A solar roof of 12 kg turns with a robot's arm, and two of these parts carry it on the turret's plate, 20 a year. From the plate's top, a 25 mm square cross tube falls by 20° to each side of a rounded bend, its straight centrelines aimed at 174 mm in the middle, and has M5 holes 40 mm each side of the middle at 159.4 mm; the solar panels lie 12.5 mm above that centreline, square to the slope. The plate has two M5 threads 64 mm apart, 16 mm from the plane of the tube's face, two side walls leave 106 mm between them, cables run lengthways through the middle at 75 to 110 mm, and wind and braking bring 50 N fore and aft at the tube and 105 N of lift to each part.

Two faces are needed, one on the plate and one against the tube. A single bend gives both, so the post is an angle folded from 5 mm S235.

- **Width:** 100 mm, which leaves 3 mm to each side wall.
- **Top:** it follows the 20° slopes and stays about 2 mm under the panels, so they rest on the tube and not on the post.
- **Window:** 84 mm wide and 64 mm high, from 56 to 120 mm up, for the cables. It leaves two legs of 8 mm. Where its lower corners end, 68 mm up, 50 N × 106 mm = 5.3 N m and the lift's 105 N × 15 mm = 1.6 N m act on 67 mm³, which is 103 MPa, under half of S235's 235 MPa.
- **Foot:** 40 mm deep, with two 5.5 mm holes 64 mm apart. Two more match the tube.

CAD program (CadQuery, mm):

```python
"""Roof post."""

import math
import cadquery as cq

TABLE_Z = 1528
TABLE_T = 8
RIDGE_Z = 1710
ROOF_SLOPE = 20
POST_W, POST_T, POST_FOOT = 100, 5, 40
TABLE_TOP = TABLE_Z + TABLE_T
CLEAR = {3: 3.4, 4: 4.5, 5: 5.5, 6: 6.6, 8: 9, 12: 13.5}
BOTH = (-1, 1)

slope = math.tan(math.radians(ROOF_SLOPE))

POST_FOOT_SCREWS = [(s * 32, 16) for s in BOTH]
POST_RIB_SCREWS = [(s * 40, RIDGE_Z - 40 * slope - TABLE_TOP) for s in BOTH]

top, half = RIDGE_Z - TABLE_TOP + 11, POST_W / 2
shoulder = top - half * slope

# a folded sheet, bent at an inside radius of one thickness
sheet = (
    cq.Workplane("YZ")
    .moveTo(0, top)
    .lineTo(0, 2 * POST_T)
    .tangentArcPoint((2 * POST_T, 0), relative=False)
    .lineTo(POST_FOOT, 0)
    .lineTo(POST_FOOT, POST_T)
    .lineTo(2 * POST_T, POST_T)
    .tangentArcPoint((POST_T, 2 * POST_T), relative=False)
    .lineTo(POST_T, top)
    .close()
    .extrude(half, both=True)
)

outline = (
    cq.Workplane("XZ")
    .polyline([(-half, -1), (half, -1), (half, shoulder), (0, top), (-half, shoulder)])
    .close()
    .extrude(2 * POST_FOOT, both=True)
    .edges("|Y").edges(">>Z[1]").fillet(3)
    .edges("|Y").edges(">Z").fillet(30)
)

# the arm's cables pass
window = (
    cq.Workplane("XZ", origin=(0, 0, 88))
    .rect(84, 64)
    .extrude(-POST_T)
    .edges("|Y")
    .fillet(12)
)

foot_holes = cq.Workplane("XY").pushPoints(POST_FOOT_SCREWS).circle(CLEAR[5] / 2).extrude(POST_T)
rib_holes = cq.Workplane("XZ").pushPoints(POST_RIB_SCREWS).circle(CLEAR[5] / 2).extrude(-POST_T)

result = sheet.intersect(outline).cut(window).cut(foot_holes).cut(rib_holes)
```
